This part carries a toy quadcopter's four motors and circuit board, and closes its body below. 200,000 a year. Millimetres from ground and body centre, +y ahead.

- Motors: 7×16 cans, upright, 51.5 out on the diagonals, undersides z 16.3, leads below, with 4.25×2.4 plugs, each with a key 1 wide and 0.45 high along the middle of one broad side, that go up through the floor to the board. Caps and feet follow your part.
- Guard rings: bore 48.6, outside 50.6, from z 28.8; notches 8.2 wide to z 31.9 at 60, 180, 300° from outward; bosses for 1.4 screws 26.9 out at 60, 300°.
- Body bosses, z 29.6: (±8.3,±30), (−30,±8.3).
- Board underside z 31.6; 1.6 holes (14.5,−6), (±5.4,−21), (−20.6,−3.7), (−20.6,9.1), (6,14.5), (−6,−14.5). Power switch on top at the centre; barometer underneath at (0,7.5), in a foam ring 9.6 across and 2 thick, to be squeezed by 30%.
- Through the floor: charging socket 3×8 at (−20.6,2.7); cell socket 5.9×4.5 at (0,−21); receivers 3.4×6 at ±(15.6,6.6), turned 45°, with a lens 2 proud on the outer face.
- Battery tray: 23 wide, y −25 to 23.5, top z 28.8; front tongue 8×1; M2 screw (0,−28.3). Its 20×38 cell, centred at y 3, reaches z 27 and may swell by 0.4.
- Loads: 5 N per foot; charging plug pulls 25 N down.

Everything hangs from one light piece that gets knocked, so I mould it in polypropylene. Each motor sits in a 9 mm cup on three struts, whose 7.8 mm tabs fill the ring's notches.

A third of a foot's 5 N on a 20 mm strut gives 33 N mm. The outer struts, 1.3 mm wide and 4.5 mm deep at the root, see about 9 MPa. The inner one is 2.8 mm wide because a channel for the motor's leads runs up its underside from a slot in the cup.

Five crush ribs with crests on a 6.8 mm circle grip the 7 mm can, so the bore itself can have draft. Three barbs outside the cup take a cap.

The floor is 0.8 mm thick. Posts with 1.1 mm pilots carry the board, and two pegs locate it. The clearance holes at (−30, ±8.3) put frame screws near the charging socket, where its pull would bend the floor. Ribs below guide the tray, a keeper takes its tongue, and a boss holds a brass insert for its screw.

The part in CadQuery (millimetres):

```python
"""Lower frame."""

import math
import cadquery as cq

DRAFT = 0.7
ARM = 51.5
DUCT_ANGLES = (45, 135, 225, 315)  # front right, front left, rear left, rear right
WALL = 0.85
BORE_R = 24.3
DUCT_WALL_R = 25.3
RING_R = 29.7
FLOOR_Z = 28.8
SKIRT_Z = 31
PLAY = 0.2
STRUT_ANGLES = (60, 180, 300)  # from the outward direction
TAB_W, TAB_TOP, LUG_W, LUG_Z, RING_SCREW_R = 7.8, 31.9, 4, 31, 26.9
BODY_SCREW_OUT, BODY_SCREW_SIDES = 30, (8.3, -8.3)  # a pair at the front, at the rear, and by the charging socket, where it takes the plug's pull
BODY_SCREWS = [*[(x, y) for y in (BODY_SCREW_OUT, -BODY_SCREW_OUT) for x in BODY_SCREW_SIDES], *[(-BODY_SCREW_OUT, y) for y in BODY_SCREW_SIDES]]
PILOT_D, CLEAR_D, BOSS_D = 1.1, 1.6, 3.2  # for 1.4 mm screws
BRASS_D, BRASS_L, BRASS_BOSS_D = 3, 3, 6
PLUG_NOTCH_W = 4.8
PLUG_WINDOW_L = 3.2
MOTOR_D = 7
MOTOR_Z = 16.3
SEAT_RIBS, SEAT_RIB_W, SEAT_RIB_TOP, MOTOR_PRESS = 5, 0.5, 24, 0.2  # crush ribs, whose crests lie this much under the can's diameter
CUP_Z, CUP_TOP, CUP_R, CUP_FOOT_R, CUP_TAIL_D = 10, 25.3, 4.5, 4.1, 6.1
BARB_Z, BARB_W, BARB_R = 22.5, 3.4, 5.05
FOOT_BEAD = 0.5
FOOT_BEAD_Z = 11.3
STRUT_ROOT, STRUT_END = 3.9, 24.7
STRUT_TOP, STRUT_WIDEST = (23.6, TAB_TOP - 0.05), (22.6, LUG_Z + 0.1)  # at root and end
OUTER_STRUT, INNER_STRUT = (1.3, 19.1), (2.8, 13)  # width, underside at the root
CHANNEL_W, CHANNEL_ROOF = 1, (20.5, LUG_Z + 0.05)
FLOOR_T, FLOOR_REACH = 0.8, 36
BOARD_Z = 31.6
BOARD_T = 0.8
BOARD_TOP = BOARD_Z + BOARD_T
CELL_SOCKET_Y = -21
USB_AT = (-20.6, 2.7)
USB_SIZE = (3, 8, 4.9)
BOARD_SCREWS = [(14.5, -6), *[(x, CELL_SOCKET_Y) for x in (-5.4, 5.4)], *[(USB_AT[0], USB_AT[1] + y) for y in (-6.4, 6.4)]]  # one on each side of both sockets
BOARD_PEGS, PEG_D = [(6, 14.5), (-6, -14.5)], 1.4
CELL_PLUG = (4.8, 3.4)
CELL_SOCKET_WALL = 0.55
RECEIVER_AT = (15.6, 6.6)
RECEIVER_W = 6
RECEIVER_T = 3.4
RECEIVER_LENS_D = 4
BAROMETER_AT = (0, 7.5)
FOAM_D = 9.6
FOAM_T = 2
FOAM_SQUEEZE = 0.3
CELL_RIB_X = 5
CELL_RIB_L = 28
DOOR_GUIDE_Y = 13
DOOR_GUIDE_L = 6
CELL_SIZE = (20, 38, 8)
CELL_Y = 3
CELL_SWELL = 0.4
CELL_PLAY = 0.4
DOOR_W = 23
DOOR_Z = 18
DOOR_WALL = 1
DOOR_SCREW_Y = -28.3
DOOR_TONGUE_W = 8
DOOR_FRONT = CELL_Y + CELL_SIZE[1] / 2 + CELL_PLAY + DOOR_WALL + 0.1
CELL_Z = DOOR_Z + DOOR_WALL


def lean(height):
    """What a drafted wall moves over that height."""
    return abs(height) * math.tan(math.radians(DRAFT))


def both_sides(points):
    """A closed outline from its right half."""
    return [*points, *[(-x, y) for x, y in reversed(points)]]


def turned(*points):
    """A body of revolution about Z from corners (r, z)."""
    return cq.Workplane("XZ").polyline(points).close().revolve(360, (0, 0), (0, 1))


def post(d, root, tip):
    """A round post that is d across at z = root and narrows by the draft toward z = tip."""
    return turned((0, root), (d / 2, root), (d / 2 - lean(tip - root), tip), (0, tip))


def rod(d, z0, z1):
    return cq.Workplane(origin=(0, 0, z0)).circle(d / 2).extrude(z1 - z0)


def pad(w, l, root, tip, radius=0.0, draft=DRAFT):
    """A rectangular pad that is w by l at z = root and narrows by the draft toward z = tip."""
    profile = cq.Sketch().rect(w, l)
    if radius:
        profile = profile.vertices().fillet(radius).reset()
    plane = cq.Plane((0, 0, root), (1, 0, 0), (0, 0, 1 if tip > root else -1))
    return cq.Workplane(plane).placeSketch(profile).extrude(abs(tip - root), taper=draft)


def brick(x0, x1, y0, y1, z0, z1):
    return cq.Workplane(origin=(x0, y0, z0)).box(x1 - x0, y1 - y0, z1 - z0, centered=False)


def tapered(*sections):
    """A faceted body through sections, each a list of corners (x, y, z)."""
    wires = [cq.Wire.makePolygon([cq.Vector(*p) for p in corners], close=True) for corners in sections]
    return cq.Workplane(obj=cq.Solid.makeLoft(wires, True))


def turn(angle):
    return cq.Location((0, 0, 0), (0, 0, 1), angle)


def spots(points):
    return [cq.Location(cq.Vector(x, y, 0)) for x, y in points]


def copies(body, places):
    """The body at each of the places."""
    return cq.Workplane().newObject([body.val().moved(place) for place in places])


DUCTS = [turn(angle) * cq.Location(cq.Vector(ARM, 0, 0)) for angle in DUCT_ANGLES]
PORTS = [turn(90 * k) for k in range(4)]  # front, left, rear, right; each looks along its +y
RECEIVERS = [turn(half) * cq.Location(cq.Vector(*RECEIVER_AT, 0)) * turn(45) for half in (0, 180)]  # each looks along its +x


def pilot(d, mouth, floor):
    """A hole for a thread-forming screw or the brass insert, with a lead-in at its mouth."""
    way = math.copysign(0.25, floor - mouth)
    return turned((0, mouth), (d / 2 + 0.25, mouth), (d / 2, mouth + way), (d / 2, floor), (0, floor))


def strut(width, underside):
    """A strut along +x that rises from the cup to the duct wall, with a ridged top."""
    sections = []
    for x, top, widest, low in zip((STRUT_ROOT, STRUT_END), STRUT_TOP, STRUT_WIDEST, (underside, FLOOR_Z + 0.05)):
        half = [(width / 2 - 0.45 * (width > 2) - 0.2, top), (width / 2, widest), (width / 2 - lean(widest - low), low)]
        sections.append([(x, y, z) for y, z in both_sides(half)])
    return tapered(*sections)


def channel():
    """The slot for the motor leads: through the cup's wall, under the inner strut and through its tab."""
    rise = (CHANNEL_ROOF[1] - CHANNEL_ROOF[0]) / (STRUT_END - STRUT_ROOT)
    sections = []
    for x, roof in ((2.2, CHANNEL_ROOF[0] - 1.7 * rise), (STRUT_END, CHANNEL_ROOF[1]), (STRUT_END + 2.8, CHANNEL_ROOF[1])):
        sections.append([(x, y, z) for y, z in both_sides([(CHANNEL_W / 2, roof), (CHANNEL_W / 2 + 0.2, roof - 11)])])
    return tapered(*sections)


def cup_tail():
    """The bore under the motor, which passes its plug, with a lip at its mouth for the foot's bead."""
    r, lip = CUP_TAIL_D / 2, CUP_TAIL_D / 2 - FOOT_BEAD
    return turned((0, CUP_Z), (lip + 0.3, CUP_Z), (lip, CUP_Z + 0.3), (lip + 0.02, FOOT_BEAD_Z - FOOT_BEAD), (r, FOOT_BEAD_Z), (r + 0.13, MOTOR_Z), (0, MOTOR_Z))


def motor_seat():
    """A drafted bore whose straight ribs grip the can."""
    r = MOTOR_D / 2
    seat_room = turned((0, MOTOR_Z), (r + 0.04, MOTOR_Z), (r + 0.18, CUP_TOP - 0.3), (r + 0.33, CUP_TOP), (0, CUP_TOP))
    levels = [(MOTOR_Z, 0, SEAT_RIB_W), (SEAT_RIB_TOP - 1.5, 0, SEAT_RIB_W - 0.3), (SEAT_RIB_TOP, 0.35, SEAT_RIB_W - 0.3)]
    rib = tapered(*[[(x, w / 2, z), (x, -w / 2, z), (x + 0.5, -w / 2 - 0.5, z), (x + 0.5, w / 2 + 0.5, z)] for z, x, w in levels])
    rib = rib.translate((r - MOTOR_PRESS / 2, 0, 0))
    return seat_room.cut(copies(rib, [turn(360 / SEAT_RIBS * k) for k in range(SEAT_RIBS)]))


def spider():
    """One motor cup on its three struts; +x points away from the body."""
    body = turned((0, CUP_Z), (CUP_FOOT_R, CUP_Z), (CUP_R, BARB_Z + 0.15), (CUP_R - 0.05, CUP_TOP), (0, CUP_TOP))
    barb = turned(
        (4, BARB_Z), (BARB_R, BARB_Z), (BARB_R, BARB_Z + 0.4), (CUP_R - 0.2, CUP_TOP - 0.3), (4, CUP_TOP - 0.3)
    ).intersect(brick(0, 6, -BARB_W / 2, BARB_W / 2, CUP_Z, CUP_TOP))
    body = body.union(copies(barb, [turn(angle) for angle in (0, 120, 240)]))
    tab = turned(
        (BORE_R + 0.08, FLOOR_Z), (DUCT_WALL_R - 0.1, FLOOR_Z), (DUCT_WALL_R - 0.1, TAB_TOP), (BORE_R + 0.08, TAB_TOP)
    ).intersect(brick(0, RING_R, -TAB_W / 2, TAB_W / 2, FLOOR_Z, TAB_TOP))
    for angle in STRUT_ANGLES:
        arm = strut(*(INNER_STRUT if angle == 180 else OUTER_STRUT))
        body = body.union(copies(arm, [turn(angle)])).union(copies(tab, [turn(angle)]))
    # screw lugs behind the two outer tabs
    lugs = [turn(angle) for angle in STRUT_ANGLES[::2]]
    lug = brick(STRUT_END, 28.4, -LUG_W / 2, LUG_W / 2, LUG_Z, TAB_TOP).edges("|Z and >X").fillet(1.2)
    screw = rod(CLEAR_D, LUG_Z, TAB_TOP).translate((RING_SCREW_R, 0, 0))
    return (
        body.union(copies(lug, lugs))
        .cut(copies(screw, lugs))
        .cut(motor_seat())
        .cut(cup_tail())
    )


def door_keeper_window():
    """The pocket for the door's tongue, open through the floor."""
    return brick(-DOOR_TONGUE_W / 2 - PLAY, DOOR_TONGUE_W / 2 + PLAY, DOOR_FRONT + PLAY, DOOR_FRONT + 2.2, FLOOR_Z - DOOR_WALL - PLAY, FLOOR_Z + FLOOR_T)


def make_lower_frame():
    top = FLOOR_Z + FLOOR_T
    # floor between the ducts, with a window behind each inner strut through which its motor's plug comes up
    tongue = brick(-DUCT_WALL_R - 0.9, -DUCT_WALL_R + 0.9, -(TAB_W - 0.6) / 2, (TAB_W - 0.6) / 2, FLOOR_Z, top)
    plug_window = pad(PLUG_WINDOW_L, PLUG_NOTCH_W, FLOOR_Z, top, 0.4, 0).translate((-STRUT_END - 2.6 - PLUG_WINDOW_L / 2, 0, 0))
    frame = (
        brick(-FLOOR_REACH, FLOOR_REACH, -FLOOR_REACH, FLOOR_REACH, FLOOR_Z, top)
        .cut(copies(rod(2 * (DUCT_WALL_R + 0.1), FLOOR_Z, top), DUCTS))
        .union(copies(tongue, DUCTS))
        .cut(copies(plug_window, DUCTS))
    )
    frame = frame.union(copies(brick(-7, 7, FLOOR_REACH - FLOOR_T, FLOOR_REACH, FLOOR_Z, SKIRT_Z - 0.1), PORTS))
    frame = frame.union(copies(spider(), DUCTS))
    frame = frame.cut(copies(channel(), [duct * turn(180) for duct in DUCTS]))
    frame = frame.cut(copies(rod(CLEAR_D, FLOOR_Z, top), spots(BODY_SCREWS)))

    # posts and pegs under the flight board, one of them under its power switch, and the bead that squeezes the barometer's foam
    frame = frame.union(post(2.4, top, BOARD_Z))
    bead = BOARD_Z - FOAM_T * (1 - FOAM_SQUEEZE)
    foam_ring = turned((FOAM_D / 2 - 2.2, top), (FOAM_D / 2 - 0.6, top), (FOAM_D / 2 - 0.8, bead), (FOAM_D / 2 - 2, bead))
    frame = frame.union(foam_ring.translate((*BAROMETER_AT, 0)))
    screws = spots(BOARD_SCREWS)
    frame = (
        frame.union(copies(post(BOSS_D, top, BOARD_Z), screws))
        .union(copies(post(BOSS_D, FLOOR_Z, FLOOR_Z - 1.8), screws))
        .cut(copies(pilot(PILOT_D, BOARD_Z, FLOOR_Z - 1), screws))
    )
    peg = turned((0, BOARD_Z), (PEG_D / 2, BOARD_Z), (PEG_D / 2, BOARD_TOP + 0.2), (PEG_D / 2 - 0.3, BOARD_TOP + 0.5), (0, BOARD_TOP + 0.5))
    frame = frame.union(copies(post(2.4, top, BOARD_Z), spots(BOARD_PEGS))).union(copies(peg, spots(BOARD_PEGS)))

    # ribs that guide the door and keep the cell in its tray, with room to swell
    cell_top = CELL_Z + CELL_SIZE[2] + CELL_SWELL
    frame = frame.union(copies(pad(FLOOR_T, CELL_RIB_L, FLOOR_Z, cell_top), spots([(CELL_RIB_X, CELL_Y), (-CELL_RIB_X, CELL_Y)])))
    guide_x = (DOOR_W + FLOOR_T + 2 * PLAY) / 2
    guides = [(x, y) for x in (-guide_x, guide_x) for y in (-DOOR_GUIDE_Y, DOOR_GUIDE_Y)]
    frame = frame.union(copies(pad(FLOOR_T, DOOR_GUIDE_L, FLOOR_Z, cell_top), spots(guides)))

    # keeper for the door's tongue and boss for its screw's insert
    frame = (
        frame.union(brick(-DOOR_TONGUE_W / 2 - 1, DOOR_TONGUE_W / 2 + 1, DOOR_FRONT + PLAY, DOOR_FRONT + 3, FLOOR_Z - 2 * DOOR_WALL - PLAY, FLOOR_Z))
        .cut(door_keeper_window())
        .union(post(BRASS_BOSS_D, top, FLOOR_Z + BRASS_L + PLAY).translate((0, DOOR_SCREW_Y, 0)))
        .cut(pilot(BRASS_D, FLOOR_Z, FLOOR_Z + BRASS_L + PLAY).translate((0, DOOR_SCREW_Y, 0)))
    )

    # windows for the two infrared receivers, a collar round the charging socket, and the opening for the cell's socket
    receiver = pad(RECEIVER_T + RECEIVER_LENS_D / 2 + 2 * PLAY, RECEIVER_W + 2 * PLAY, FLOOR_Z, top, draft=0)
    frame = frame.cut(copies(receiver.translate((RECEIVER_LENS_D / 4, 0, 0)), RECEIVERS))
    w, l = (size + 2 * PLAY for size in USB_SIZE[:2])
    collar = pad(w + 2 * WALL, l + 2 * WALL, FLOOR_Z, BOARD_Z - USB_SIZE[2] + PLAY, 0.8)
    frame = frame.union(collar.translate((*USB_AT, 0)))
    frame = frame.cut(pad(w, l, BOARD_Z - USB_SIZE[2], top, draft=0).translate((*USB_AT, 0)))
    cell_socket = pad(*[size + 2 * CELL_SOCKET_WALL + 4 * PLAY for size in CELL_PLUG], FLOOR_Z, top, 0.5, 0)
    return frame.cut(cell_socket.translate((0, CELL_SOCKET_Y, 0)))


result = make_lower_frame()
```
